Each folding arm of a spraying drone swings on an upright steel pin. Two bearings, one pushed in from each end of the arm's hinge eye, run on that pin.

- Pin: 11.96 mm diameter, zinc-plated.
- Eye: aluminium, 72 mm high, 30 mm outside, bored 15 mm right through.
- Fork: its cheeks stand 78.4 mm apart; the bearings also centre the eye between them, with about 0.1 mm of total play.
- Load in flight: up to 11 kN radially on each bearing, with the joint still.
- Motion: 129° by hand, a few times a day, almost unloaded.
- Dust, water and spray chemicals reach the joint.
- Needed: 16,000 a year.

High load at rest and slow, rare movement suit a plain bush rather than a rolling bearing. I turn it from phosphor bronze bar, which stands water and doesn't need a shell or liner.

The gap on each side of the eye is (78.4 − 72) / 2 = 3.2 mm, so the flange is 3.15 mm thick and the pair leaves 0.1 mm of play. The flange is 22 mm across, within the eye's 30.

The body is 20 mm long. With the flange, the pin bears on 23.15 mm: 11,000 / (12 × 23.15) = 40 MPa, which bronze carries at rest.

Outside diameter is 15.02 mm, a light press in the 15 mm bore, with a 1 mm tapered lead so that it starts straight. The 12 mm bore is reamed and has 0.04 mm on the pin before pressing; the 0.02 mm press closes it by about 0.01 mm, so about 0.03 mm is left in the eye, and the arm still swings freely.

CAD program (CadQuery, mm):

```python
"""Hinge bush."""

import cadquery as cq

PIN_D = 12
BUSH_D = 15
BUSH_LENGTH = 20
BUSH_FLANGE = 3.15

BUSH_SECTION = [
    (PIN_D / 2, -BUSH_LENGTH),
    (BUSH_D / 2 - 0.4, -BUSH_LENGTH),
    (BUSH_D / 2 + 0.01, -BUSH_LENGTH + 1),
    (BUSH_D / 2 + 0.01, 0),
    (11, 0),
    (11, BUSH_FLANGE),
    (PIN_D / 2, BUSH_FLANGE),
]

result = (
    cq.Workplane("XZ")
    .polyline(BUSH_SECTION)
    .close()
    .revolve(360, (0, 0, 0), (0, 1, 0))
)
```
